A safety scanner of 0.31 kg hangs at each rear corner of a driverless truck, and this part holds it. Take the vertical axis of the skirt's rounded corner as datum, with x pointing outward through the scanner. The skirt's outside there is a cylinder of 110 mm radius, in painted steel.

The scanner's flat top has two M6 threads, 12 deep, at x = 180, y = 24 and -24. A 3 mm sheet cap lies on top of your part and shares those screws. Its sheet reaches to 2 mm from the skirt. Inside the cap there is room to x = 222 and 53 to each side, with the outer corners cut off at 45 degrees by 20.

People will step on the guard: allow 500 N downward at the screws. The scanner must be aimed slightly on fitting. Indoor use; 600 a year.

A flat shelf does the job: 8 mm S235, laser-cut, with nothing to fold. Its inner edge is cut to the skirt's 110 mm radius, so it seats against the curve and can be welded along the whole arc. A fillet on top would lift the cap, which starts 2 mm from the skirt: one of 4 mm would reach 2 mm under it. A fillet below alone won't do, as a step pulls its root open. So the upper inner edge has a bevel of 4 mm at 45 degrees, made after the laser cutting. It is filled with weld and ground flush, with a 4 mm fillet below.

It is 80 wide and ends at x = 205, inside the cap on every side, with 8 mm corner radii. The scanner's screws lie 70 from the skirt. A 500 N step gives 35 Nm there, and 35,000 / (80 x 8² / 6) = 41 MPa, well below the steel's yield.

The two holes are 8 mm for M6 screws. That leaves 1 mm each way for aiming the scanner before the screws are tightened. An M6 x 20 screw passes 3 mm of cap and 8 of shelf, and still has 9 mm in the scanner's thread.

The model, in FreeCAD:

```python
"""Scanner lug."""

import FreeCAD as App
import Part
from FreeCAD import Vector

SKIRT_R = 110
POD_REACH = 225
POD_LUG_T = 8
WELD_BEVEL = 4                              # filled and ground flush, as the cap lies on it
POD_SCREWS = [(180, -24), (180, 24)]
UP = Vector(0, 0, 1)

lug = Part.makeBox(POD_REACH - 20 - 90, 80, POD_LUG_T, Vector(90, -40, 0))
corners = [e for e in lug.Edges
           if e.BoundBox.ZLength > POD_LUG_T / 2 and e.CenterOfMass.x > SKIRT_R]
lug = lug.makeFillet(8, corners)

# the seams are turned to -X, clear of the lug
skirt = Part.makeCylinder(SKIRT_R, POD_LUG_T).rotated(Vector(0, 0, 0), UP, 180)
bevel = Part.makeCone(SKIRT_R + WELD_BEVEL - POD_LUG_T, SKIRT_R + WELD_BEVEL, POD_LUG_T)  # 45 degrees, on the upper edge only
bevel = bevel.rotated(Vector(0, 0, 0), UP, 180)
lug = lug.cut(skirt).cut(bevel)

for x, y in POD_SCREWS:
    lug = lug.cut(Part.makeCylinder(8 / 2, POD_LUG_T + 2, Vector(x, y, -1)))

result = lug.removeSplitter()
Part.show(result)
```
